A robot vacuum sweeps dirt out of corners with a small brush that turns flat over the floor at 200 rpm. Please design its hub.

All heights are above the floor, in mm. The shaft points down and ends at 7.5, with a hexagon 6 across flats up to 14.1, where a round 7.4 shoulder begins. A 2.9 screw enters its end from below; the head is 5.5 across and 2.4 high. The hub stands in a 29 hole in the robot's belly, which lies at 10 or higher.

It carries three flat nylon tufts, equally spaced. Each root is 3.2 wide and 1.2 thick, 41 of bristle stays free, and the tips must sweep a radius of 78 and press on the floor.

Peak torque is 0.15 N m, when a tuft catches a cable or a chair leg. Hair and wet dirt are normal. We build 60,000 a year.

A tuft that catches on a chair leg should bend its arm, not snap it, so the hub is TPU, injection moulded round the tufts' roots. Each root is held over 7 mm.

Three arms reach to 37 mm; 41 mm of free bristle then gives the 78 mm radius. The tufts leave at 5.2 mm height and slope down by 14 degrees. Left straight, their tips would lie 41 x tan 14° − 5.2 = 5 mm below the floor, so they stay bent against it.

The middle is a dome of 26 mm, which leaves a 1.5 mm ring in the belly's hole. Inside it a hexagonal socket, 6.5 mm deep with 0.14 mm of play, takes the torque. Spread over its six flats, 0.15 N m presses the TPU with roughly 4 MPa.

The screw head lies in a 6.2 mm recess from below and clamps a 1.4 mm web against the shaft's end. The arms are 5.8 mm wide near the top and taper downward for release.

The model, in OpenSCAD:

```openscad
// Brush hub.

$fn = 96;

DEEP_DRAFT = 0.6;
CLEAR = 3.2;
BRUSH_HUB_D = 26;
BRUSH_ARM = 37;
BRUSH_HEX = 6;
BRUSH_SEAT = 7.5;
TUFT_Z = 5.2;
TUFT_SLOPE = 14;
TUFT_ROOT = 7;

hub_top = 14;
arm_draft = 4;
tuft_width = 3.2;
tuft_thickness = 1.2;
eps = 0.01;

r = BRUSH_HUB_D / 2;

// Centre of the circle through three points.
function arc_centre(a, b, c) =
    let (u = b - a, v = c - b, p = u * (a + b) / 2, q = v * (b + c) / 2)
    [p * v[1] - q * u[1], u[0] * q - v[0] * p] / (u[0] * v[1] - u[1] * v[0]);

// Counterclockwise arc from a through b to c.
function arc(a, b, c, steps = 32) =
    let (
        m = arc_centre(a, b, c),
        radius = norm(a - m),
        start = atan2(a[1] - m[1], a[0] - m[0]),
        end = atan2(c[1] - m[1], c[0] - m[0])
    )
    [for (i = [0:steps])
        let (t = start + (end - start) * i / steps)
        m + radius * [cos(t), sin(t)]];

module bowl() {
    rotate_extrude()
        polygon(concat(
            [[r, hub_top], [r - 2, hub_top], [r - 2.4, 10], [8, 7.2], [5.4, 6.6],
             [5.2, hub_top], [0, hub_top], [0, 3.4]],
            arc([4.5, 3.4], [10.3, 5.9], [r - 0.1, 11])
        ));
}

module arm() {
    top = 2.9;
    bottom = top - 7 * tan(arm_draft);
    intersection() {
        rotate([90, 0, 0])
            linear_extrude(8, center = true)
                polygon([[8, 5], [BRUSH_ARM - 9, 4.9], [BRUSH_ARM, TUFT_Z - 1.8],
                         [BRUSH_ARM, TUFT_Z + 1.8], [BRUSH_ARM - 8, 8.8], [11.8, 9.4]]);
        rotate([90, 0, 90])
            linear_extrude(BRUSH_ARM + 1)
                polygon([[-bottom, 3], [bottom, 3], [top, 10], [-top, 10]]);
    }
}

// The fused root of a flat bundle of nylon bristles, sloping out of the arm's tip.
module tuft_root() {
    translate([BRUSH_ARM - TUFT_ROOT, 0, TUFT_Z + TUFT_ROOT * tan(TUFT_SLOPE)])
        rotate([0, TUFT_SLOPE, 0])
            translate([0, -tuft_width / 2, -tuft_thickness / 2])
                cube([TUFT_ROOT / cos(TUFT_SLOPE) + 1, tuft_width, tuft_thickness]);
}

module hex_pocket() {
    half = (BRUSH_HEX + 0.14) / 2;
    translate([0, 0, BRUSH_SEAT])
        cylinder(
            h = hub_top - BRUSH_SEAT + eps,
            r1 = (half - (hub_top - BRUSH_SEAT) * tan(DEEP_DRAFT)) / cos(30),
            r2 = (half + eps * tan(DEEP_DRAFT)) / cos(30),
            $fn = 6
        );
}

difference() {
    union() {
        bowl();
        for (angle = [0, 120, 240])
            rotate(angle) arm();
    }
    // moulded over the tufts' roots
    for (angle = [0, 120, 240])
        rotate(angle) tuft_root();
    hex_pocket();
    translate([0, 0, 3])
        cylinder(h = BRUSH_SEAT - 1.4 - 3, d = 6.2);
    translate([0, 0, 3])
        cylinder(h = 7, d = CLEAR - 0.2);
}
```
